We need the large gear that turns the hollow input of a robot's base reducer. Datum is the input's upper face, with heights measured upward on the axis.

- Input: flange 92 mm across, spigot 50 mm × 5 mm high, six M5 threads 12 mm deep on a 78 mm circle.
- Pinion: 28 teeth, module 1.5, 20 degrees, at 84 mm centres, toothed from −1 to +19 mm, its teeth thinned by 0.08 mm. The gear must turn at a third of its speed.
- Bearing 55 × 72 × 9 mm above: the lower face of its inner ring is at 22 mm, and that ring is 62.5 mm across.
- A fixed cable tube of 42 mm passes through the middle.
- Housing: 136 mm bore, ceiling at 22 mm.

Peak torque is 18 N m, at up to 1,220 rpm, in grease, for years of reversing duty. Centre error and run-out may reach 0.12 mm together. 300 a year.

A third of the pinion's speed means 84 teeth, 126 mm on the pitch circle and 129 mm over the tips, inside the 136 mm housing. The face is 18 mm wide, so the pinion overlaps it by 1 mm at each end.

The tooth force is only 18 / 0.063 = 290 N. Wear under constant reversing decides the material, so I hob the teeth in 16MnCr5 and case-harden them. Each tooth is thinned by 0.08 mm. With the pinion's 0.08 mm, that leaves 0.16 / (2 tan 20°) = 0.22 mm for centre error, against 0.12 mm expected.

One piece also carries the bearing. A 60 mm shoulder meets only the inner ring at 22 mm, and the journal above it is 0.01 mm tight. The bore is 45 mm, which clears the tube by 1.5 mm all round.

Six M5 screws sit in counterbores 6 mm deep, so their heads stay below the face. Hardening distorts the blank, so the 50 mm pilot and the journal are ground afterwards.

The model, in CadQuery:

```python
"""J1 centre gear."""

import math
import cadquery as cq

LEAD_IN = 0.8

J1_GEAR_MODULE = 1.5
J1_GEAR_TEETH = 84
BACKLASH = 0.08
GEAR_ROOM_TOP = 319
J1_BEARING = (55, 72, 9)
BEARING_PRESS = 0.01
GEAR_Z, GEAR_W, GEAR_HUB, GEAR_PILOT, GEAR_BORE, GEAR_PILOT_H = 297, 18, 60, 50, 45, 5
GEAR_SHOULDER = GEAR_ROOM_TOP - GEAR_Z
SCREW_COUNT, SCREW_PCD, SCREW_CLEARANCE = 6, 78, 5.5
COUNTERBORE, COUNTERBORE_DEPTH = 10, 6
GEAR_JOURNAL, GEAR_L = J1_BEARING[0] + BEARING_PRESS, GEAR_SHOULDER + J1_BEARING[2]


def gear_outline(teeth, module=J1_GEAR_MODULE, pressure=math.radians(20)):
    """Involute teeth, the first on +x."""
    pitch = module * teeth / 2
    base, tip, root = pitch * math.cos(pressure), pitch + module, pitch - 1.25 * module
    middle = (root + tip) / 2

    def half_angle(r):
        a = math.acos(min(base / r, 1))
        return (math.pi * module / 2 - BACKLASH) / (2 * pitch) + math.tan(pressure) - pressure - math.tan(a) + a

    def at(r, angle):
        return r * math.cos(angle), r * math.sin(angle)

    step = math.tau / teeth
    gear = cq.Workplane("XY").moveTo(*at(root, -half_angle(root)))
    for k in range(teeth):
        a = k * step
        gear = (
            gear
            .threePointArc(at(middle, a - half_angle(middle)), at(tip, a - half_angle(tip)))
            .threePointArc(at(tip, a), at(tip, a + half_angle(tip)))
            .threePointArc(at(middle, a + half_angle(middle)), at(root, a + half_angle(root)))
            .threePointArc(at(root, a + step / 2), at(root, a + step - half_angle(root)))
        )
    return gear.close()


hub = (
    cq.Workplane("XY", origin=(0, 0, GEAR_W))
    .circle(GEAR_HUB / 2)
    .extrude(GEAR_SHOULDER - GEAR_W)
    .faces(">Z")
    .workplane()
    .circle(GEAR_JOURNAL / 2)
    .extrude(GEAR_L - GEAR_SHOULDER)
    .faces(">Z")
    .edges()
    .chamfer(LEAD_IN)
)

# pilot recess with its lead-in, and the through bore
bore = (
    cq.Workplane("XZ")
    .polyline([
        (0, 0),
        (GEAR_PILOT / 2 + LEAD_IN, 0),
        (GEAR_PILOT / 2, LEAD_IN),
        (GEAR_PILOT / 2, GEAR_PILOT_H + 1),
        (GEAR_BORE / 2, GEAR_PILOT_H + 1),
        (GEAR_BORE / 2, GEAR_L),
        (0, GEAR_L),
    ])
    .close()
    .revolve(360, (0, 0, 0), (0, 1, 0))
)

result = (
    gear_outline(J1_GEAR_TEETH)
    .extrude(GEAR_W)
    .union(hub)
    .cut(bore)
    .copyWorkplane(cq.Workplane("XY", origin=(0, 0, GEAR_W)))
    .polarArray(SCREW_PCD / 2, 0, 360, SCREW_COUNT)
    .cboreHole(SCREW_CLEARANCE, COUNTERBORE, COUNTERBORE_DEPTH)
)
```
